Four TO-220 devices on a circuit board shed up to 9 W together and need cooling. Air at up to 40 °C rises through a notch in the board at about 2 m/s.

Datum: x backward from the face that the devices are screwed to, y from the middle of their row, z from the board's top.

- M3 device screws at y ±12.5 and ±32.5, z 18. They reach 5.4 mm past the face.
- M3 screws from under the board at x 3, y ±45. They reach 6 mm above it.
- The notch runs from x 8 to x 22, y -51.5 to 51.5.
- A side rail stands at x 23.5, and the case's top is 56 mm above the board.

The mounting face may reach 70 °C. We need 300 a year.

With air at 40 °C and a limit of 70 °C, 9 W may raise the part by 30 K. Twenty-one fins, 16 x 40 mm, give 21 × 2 × 16 × 40 = 26,900 mm². At about 20 W/m²K that is 9 / (20 × 0.027) = 17 K.

The fins are upright, so the air rises straight between them. They start 6 mm behind the device face and end at 22 mm, with the notch, 1.5 mm short of the rail. At a pitch of 5 mm the row is 101 mm long, inside the notch's 103 mm. The device screws fall midway between fins, so the drill misses them.

The wall is 6 mm thick. It holds all 5.4 mm of the device screws and leaves 1.5 mm on each side of the threads from below.

I skive it from aluminium 6063-T6 flat bar and anodise it black. An extrusion die wouldn't pay for 300 × 40 mm = 12 m a year.

The model, in build123d:

```python
"""Heat sink. Origin on the board, in the middle of the wall; the device face is at x = 3 and the fins point to -x."""

from build123d import *

THREAD_L = 8
SINK_H = 40
SINK_WALL = 6
SINK_PITCH = 90
FIN_L, FIN_T, FIN_PITCH, FIN_COUNT = 16, 1, 5, 21
SINK_L = (FIN_COUNT - 1) * FIN_PITCH + FIN_T
TAB_Y = (-32.5, -12.5, 12.5, 32.5)
TAB_Z = 18

with BuildPart() as sink:
    with BuildSketch():
        Rectangle(SINK_WALL, SINK_L)
        with Locations((-(SINK_WALL + FIN_L) / 2, 0)), GridLocations(1, FIN_PITCH, 1, FIN_COUNT):
            Rectangle(FIN_L, FIN_T)
    extrude(amount=SINK_H)
    with Locations(*[Location((0, y, TAB_Z), (0, 90, 0)) for y in TAB_Y]):
        Hole(1.5)
    with Locations(Rot(180, 0, 0)), GridLocations(1, SINK_PITCH, 1, 2):
        Hole(1.5, THREAD_L)
        Hole(1.25, THREAD_L + 2)

result = sink.part
```
